- Props the overhanging deck edge of a rail cart above a wheel's axle, and stiffens the edge of the wheel's seat plate. Four per cart, 160 a year.
- Datum: the corner where the beam's outer wall meets the deck's underside.
- The seat plate's upper face is 159.3 mm below the deck and reaches 34 mm out from the wall.
- A skirt hangs from the deck with its back face 60 mm out and its lower edge 100 mm down. The deck itself ends 75 mm out.
- A weld runs along the corner between wall and deck.
- Load: 2.45 kN down on the deck's edge.

The rib meets three things of different reach: the deck, the skirt and the narrower seat plate. I cut it from 4.8 mm S235 by laser, since the outline then costs nothing extra.

It is 60 mm wide for the top 100 mm, so it backs the whole skirt, then tapers to 34 mm at the foot, level with the seat's edge. Nothing sticks out to catch a boot or a cable.

The edge load acts 75 mm from the wall and makes 184 N m. At the wall the rib is 151 mm deep after its corner is cut, which gives 18,200 mm³ and 10 MPa. Stress leaves the thickness open; this plate is easy to fillet weld on both sides. The 8 mm chamfer at the inner corner lets the weld between deck and wall run through.

The model, in build123d:

```python
"""Axle rib."""

from build123d import *

PLATE = 4.76
HEAVY = 9.53
DECK_Z = 380
UNDER = DECK_Z - PLATE
SKIRT_X = 485
SKIRT_H = 100
FLANGE_D = 275
AXLE_Z = FLANGE_D / 2
BEAM_X = 343
BEAM_W = 164
FLANGE_B = 232
WEB_X = BEAM_X + BEAM_W / 2
BOX_FACE = 68
SHIM_T = 0.91
SEAT_GAP = BOX_FACE + SHIM_T
SEAT_TOP = AXLE_Z + SEAT_GAP + HEAVY


def corner(sketch, *spots):
    """The sketch's corners that lie at these spots."""
    return [sketch.vertices().sort_by_distance((x, y, 0))[0] for x, y in spots]


def rib(foot):
    """Outline of a rib that stands on a ledge at height foot and widens to the skirt; the origin is where web and deck meet."""
    with BuildSketch() as sketch:
        Polygon((0, 0), (0, foot - UNDER), ((FLANGE_B - BEAM_W) / 2, foot - UNDER), (SKIRT_X - WEB_X, -SKIRT_H), (SKIRT_X - WEB_X, 0), align=None)
        chamfer(corner(sketch, (0, 0)), 8)
    return sketch.sketch


with BuildPart() as part:
    extrude(rib(SEAT_TOP), PLATE)

result = part.part
```
